Design the lower flange of a box girder on a coil cart. Take the girder's middle as datum.
- Two 12 mm webs stand on it, centred 150 mm either side of the centre line. They end at ±1,112 mm, against the upright plates of the wheel seats.
- Wheel axles lie at ±1,300 mm, 132 mm above the flange's underside. Each wheel sweeps a radius of 270 mm, is 120 mm wide and runs on the centre line.
- Bracing plates meet the underside 174 to 186 mm from the centre line. Rib feet stand on top, out to 196 mm on one side.

The girder bends with up to 80 kN m at midspan; the upper flange is about 600 mm higher. Indoor use, painted with the frame. We need 80 a year, for left and right girders alike.

The flange closes the girder, takes its tension and must let both wheels through. It is a flat S235 plate, 2,224 × 400 × 15 mm, laser-cut so that the outline and both wheel openings come from one program.

At midspan the tension is at most 80/0.6 = 133 kN. Over 400 × 15 mm that is 22 MPa.

Each end has an opening 150 mm wide and 87 mm deep. It leaves 15 mm on each side of the wheel. At the flange's top face the wheel reaches 243 mm inboard of its axle, and the opening reaches 275, so 32 mm remain. The corners have a 15 mm radius to avoid a sharp notch.

The 400 mm width carries the plate 14 mm past the bracing plates and 44 mm past the webs, which leaves room for outside fillet welds. The outline is symmetrical, so one piece fits both girders.

The part in build123d (millimetres):

```python
"""Bottom flange."""

from build123d import *

WHEELBASE = 2600
HEAVY_T = 15
AXLE_X = WHEELBASE / 2
BOX_R = 155
FLANGE_W = 400
PAD_T = 18
SEAT_X = AXLE_X - BOX_R - PAD_T
STEP_X = SEAT_X - HEAVY_T
WHEEL_SLOT = 150
WHEEL_SLOT_IN = 275
WHEEL_SLOT_R = 15

with BuildPart() as flange:
    with BuildSketch():
        Rectangle(2 * STEP_X, FLANGE_W)
        with Locations((-AXLE_X, 0), (AXLE_X, 0)):
            RectangleRounded(2 * WHEEL_SLOT_IN, WHEEL_SLOT, WHEEL_SLOT_R, mode=Mode.SUBTRACT)
    extrude(amount=HEAVY_T)

result = flange.part
```
